The rear end of a grinding spindle turns at 4,071 rpm, and behind it sits the bolt that draws in the wheel arbor. It needs a cover that keeps hands off and grit out, and that comes off by hand when the arbor is changed. Distances are from the head's end face.

- Head: M70x1.5 internal thread, 12 mm deep.
- Bearings: their outer rings, 68 mm in diameter, end 14 mm inside. They must stay free to shift outward as the spindle warms.
- Turning with the spindle: a seal ring of 58 mm, its groove filled with grease, from 14 to 8 mm inside; a lock nut of 58 mm, from there to 3 mm outside; the drawbolt and its nut, up to 40 mm wide, to 32 mm outside.
- No rubbing seal, because of the speed.
- Dry abrasive dust; 200 a year.

I make the cover a closed cup that screws into the head. Every face is round, so it is turned from C45 bar and blackened.

The threaded end is 11 mm long in a 12 mm thread, so the cap's shoulder seats on the head's face. It stops 3 mm short of the bearings and leaves them free to move.

The bore is 58.6 mm. That leaves 0.3 mm round the 58 mm seal ring, which the cap overlaps by 3 mm. The gap and the ring's greased groove keep grit left in the cup from the bearings, touching nothing, so there is no heat or wear, and nothing drags on the cap to unscrew it. This holds only while the cap is on: with it off, 5 mm stands open round the ring, straight to the bearings. So the head and the cap must be wiped, not blown, clean before the cap is unscrewed, and the cup and both threads before it goes back.

Inside, the bore ends 34 mm beyond the head, 2 mm clear of the drawbolt. A 4 mm floor closes it. The outside is 74 mm, wider than the thread so as to form the shoulder, and its 38 mm length gives a hand enough to grip.

CAD program (FreeCAD, mm):

```python
"""Spindle cap."""

import FreeCAD as App
import Part
from FreeCAD import Vector

SLINGER = (58, 6)
CAP_THREAD = (70, 1.5)


def spun(corners):
    """A section of (diameter, z) turned about z."""
    points = [Vector(d / 2, 0, z) for d, z in corners]
    section = Part.Face(Part.makePolygon(points + points[:1]))
    return section.revolve(Vector(0, 0, 0), Vector(0, 0, 1), 360)


def steps(start, *lengths, lead=0):
    """A stepped shaft or bore along z from start: (diameter, up to z), ...; lead chamfers both ends."""
    corners = []
    for d, end in lengths:
        corners += [(d, start), (d, end)]
        start = end
    (d0, z0), (d1, z1) = corners[0], corners[-1]
    if lead:
        corners = [(d0 - 2 * lead, z0), (d0, z0 + lead), *corners[1:-1], (d1, z1 - lead), (d1 - 2 * lead, z1)]
    return spun([(0, z0), *corners, (0, z1)])


def neck(d, pitch):
    """The diameter of a thread's relief groove."""
    return round(d - 1.5 * pitch, 1)


cap = steps(-11, (CAP_THREAD[0], -3), (neck(*CAP_THREAD), 0), (74, 38), lead=1.5)
cap = cap.cut(steps(-11, (SLINGER[0] + 0.6, 34)))

result = cap
Part.show(result)
```
